- Function: ties a drone's equipment deck to the plate that its wing is screwed to, so that the foam hull doesn't carry the pull. There is one at each end of two such plates.
- Datum: underside of the deck, heights in mm.
- Deck: a tenon 16 wide and 3 thick, from 0 to 3, reaching 7 sideways.
- Wing seat plate: a tenon 16 wide and 3 thick, from 56 to 59, reaching 8 sideways. The plate itself is 26 long.
- The wing's underside rests at 67; nothing may stand above it.
- Load: 141 N of lift at 4 g. It acts 17 behind the front plate's screws and 122 ahead of the rear plate's, so the two front parts take 62 N of tension each.
- Dry, inside the hull.
- Yearly need: 6,000.

Two tenons and a straight pull of 62 N call for a flat strap. It is laser cut from 3 mm birch plywood with the face grain along its length, the way the load runs.

It is 26 wide, like the seat plate, and 74 high: from 7 below the deck up to the wing's underside. Both tenons pass through slots of 16.3 × 3.3, so the joint locks by shape and the glue only keeps it tight.

The narrowest section is beside a slot: (26 − 16.3) × 3 = 29 mm², or 2.1 MPa. The bar under the deck's tenon is nearly 7 deep and bends at about 5 MPa. That leaves wood to spare, so a window of 14 × 39 lightens the middle.

The model, in FreeCAD:

```python
"""Wing hanger. Hangs the deck on a wing seat plate: the tenons of both pass through it. y is the height in the fuselage; the deck's underside, the brief's datum, lies at y = 84."""

import FreeCAD as App
import Part
from FreeCAD import Vector

PLY, CUT_PLAY = 3, 0.3  # birch plywood, face grain along each piece; room in a laser-cut seat
WING_Z = 151  # flat underside
DECK_Z = 84
SEAT_PLATE = (112, 26)
SEAT_Z = 140
HANGER_Z, HANGER_WINDOW, TENON_W = (77, WING_Z), (14, 39), 16
DECK_TOP = DECK_Z + PLY


def centred_box(width, height, y):
    return Part.makeBox(width, height, PLY, Vector(-width / 2, y - height / 2, 0))


hanger = centred_box(SEAT_PLATE[1], HANGER_Z[1] - HANGER_Z[0], sum(HANGER_Z) / 2)
seats = [centred_box(TENON_W + CUT_PLAY, PLY + CUT_PLAY, z + PLY / 2) for z in (DECK_Z, SEAT_Z)]
window = centred_box(*HANGER_WINDOW, (DECK_TOP + SEAT_Z) / 2)
window = window.makeFillet(6, [e for e in window.Edges if e.BoundBox.ZLength > PLY / 2])
hanger = hanger.cut(seats + [window])

result = hanger
Part.show(result)
```
